Users take the shade off for cleaning, by hand, from underneath. Design the piece that clamps it to the lampholder.

Take the underside of the shade's flat top as datum and measure downward. The holder's 28 × 2 thread runs from 3.5 to 10.5 mm. Above it the holder's 28.6 mm centring seat stands 0.5 mm out of the shade's 29 mm hole. The holder's lower ring, 38 mm across, backs the flat top from above. A plastic lamp skirt, 22.6 mm across, reaches down to 17.5 mm.

The shade closes in on the fingers: its neck is 39 mm across inside for the first 4 mm. The cone's inside radius is about 29 mm at 10 mm down and 40 mm at 20 mm down. The lamp is out while this is done.

It carries the shade and an occasional tug of up to 60 N. Lamps of 40 W warm it. It is hidden in use. Make 30,000 a year.

Finger room sets the length. A ring only 10 mm long and 34 mm across would leave 12 mm beside it, too tight for finger and thumb. At 20 mm down the gap is 23 mm, so the ring is 20 mm long and its knurled skirt reaches to where the hand fits.

The 34 mm outside passes the 39 mm neck with 2.5 mm all round. On top, a recess 29 mm across and 1 mm deep clears the holder's seat, so that the ring clamps the shade and not the seat's end. The thread runs from there to 10 mm, over most of the holder's own thread. Below it the bore opens to 31 mm, which saves metal and leaves a 1.5 mm wall.

It is turned from C360 brass, which stands the lamp's heat, and polished like the other rings.

The model, in FreeCAD:

```python
"""Shade ring. Clamps the shade against the lower ring. Its knurled skirt reaches down to where the cone leaves room for fingers."""

import FreeCAD as App
import Part
from FreeCAD import Vector

EDGE = 0.3
SKIRT_D = 28
SHADE_RING_D, SHADE_RING_H, SHADE_RING_THREAD, SHADE_RING_BORE = 34, 20, 10, 31
RECESS_D, RECESS_H = 29, 1  # clears the end of the seat

bottom = Vector(0, 0, -SHADE_RING_H)

ring = Part.makeCylinder(SHADE_RING_D / 2, SHADE_RING_H, bottom)
rims = [e for e in ring.Edges if isinstance(e.Curve, Part.Circle)]
ring = ring.makeChamfer(EDGE, rims)

skirt = Part.makeCylinder(SKIRT_D / 2, SHADE_RING_H + 2, bottom - Vector(0, 0, 1))
recess = Part.makeCylinder(RECESS_D / 2, RECESS_H + 1, Vector(0, 0, -RECESS_H))
bore = Part.makeCylinder(
    SHADE_RING_BORE / 2,
    SHADE_RING_H - SHADE_RING_THREAD + 1,
    bottom - Vector(0, 0, 1),
)
ring = ring.cut(skirt).cut(recess).cut(bore).removeSplitter()

result = ring
Part.show(result)
```
